An antenna mast must stand upright on a drone's arm, a carbon-epoxy tube 40 mm across that may not be weakened by more than the one 8 mm hole in its top, through which a 2.8 mm coaxial lead rises. This part sits over that hole. The mast is a 14 mm tube whose foot stands 24 mm above the arm's axis. From below, a strap closes round the arm, with M3 threads 28 mm to either side of the axis. Mast head and antenna weigh about 80 g, centred 140 mm above the arm's axis; at 10 g of shaking they push sideways with 8 N. Rain and spray reach everything. The yearly need is 400.

Clamping spares the carbon tube any screw holes. At 400 a year I mill this upper half from 6061-T6, 20 mm long, then tumble and anodise it.

The half-round is bored to the tube's own 40 mm and has a 3 mm wall. It ends 0.5 mm above the middle plane, so the screws close on the tube and not on the strap. Ears on each side take the M3 screws through 3.4 mm holes, with 3.2 mm fillets where they meet the ring.

A boss, 20 mm wide, rises to 36 mm above the arm's axis. Its 14.25 mm seat is 12 mm deep and leaves a glue gap round the mast and 2.9 mm of wall. The moment at its mouth is 8 N × 104 mm = 0.8 N m, which is light for that depth.

Under the seat 4 mm of floor carries the mast. An 8 mm hole through it continues the tube's hole for the lead and its sleeve.

The part in CadQuery (millimetres):

```python
"""Mast clamp."""

import cadquery as cq

CLEAR = {3: 3.4, 4: 4.5, 6: 6.6}
TUBE_D = 40
MAST_SEAT = 14.25
MAST_FOOT = 24
CLAMP_L, CLAMP_D, CLAMP_W, CLAMP_EAR, CLAMP_GAP, CLAMP_SCREW_Y, CLAMP_BOSS = 20, 46, 64, 7.5, 1, 28, (20, 36)
COAX_HOLE = 8


def inside_corner(edge):
    """Whether an edge lies where the boss or an ear meets the round body."""
    c = edge.Center()
    at_boss = abs(abs(c.y) - CLAMP_BOSS[0] / 2) < 1e-3 and 0 < c.z < CLAMP_D / 2
    at_ear = abs(c.z - CLAMP_EAR) < 1e-3 and abs(c.y) < CLAMP_D / 2
    return at_boss or at_ear


def clamp_half():
    end = cq.Workplane("YZ").workplane(offset=-CLAMP_L / 2)
    ears = cq.Workplane("XY").box(CLAMP_L, CLAMP_W, 2 * CLAMP_EAR).edges("|X").fillet(1.5)
    boss = cq.Workplane("XY").box(CLAMP_L, CLAMP_BOSS[0], 2 * CLAMP_BOSS[1]).edges("|X").fillet(1.5)
    below = (
        cq.Workplane("XY")
        .workplane(offset=CLAMP_GAP / 2)
        .rect(2 * CLAMP_L, 2 * CLAMP_W)
        .extrude(-CLAMP_W)
    )
    return (
        end.circle(CLAMP_D / 2)
        .extrude(CLAMP_L)
        .union(ears)
        .union(boss)
        .cut(below)
        .edges("|X")
        .filter(inside_corner)
        .fillet(3.2)
        .cut(end.circle(TUBE_D / 2).extrude(CLAMP_L))
    )


screws = (
    cq.Workplane("XY")
    .pushPoints([(0, -CLAMP_SCREW_Y), (0, CLAMP_SCREW_Y)])
    .circle(CLEAR[3] / 2)
    .extrude(CLAMP_W)
)
coax = cq.Workplane("XY").circle(COAX_HOLE / 2).extrude(CLAMP_W)
seat = cq.Workplane("XY").workplane(offset=MAST_FOOT - 0.01).circle(MAST_SEAT / 2).extrude(CLAMP_W)

result = clamp_half().cut(screws).cut(coax).cut(seat)
```
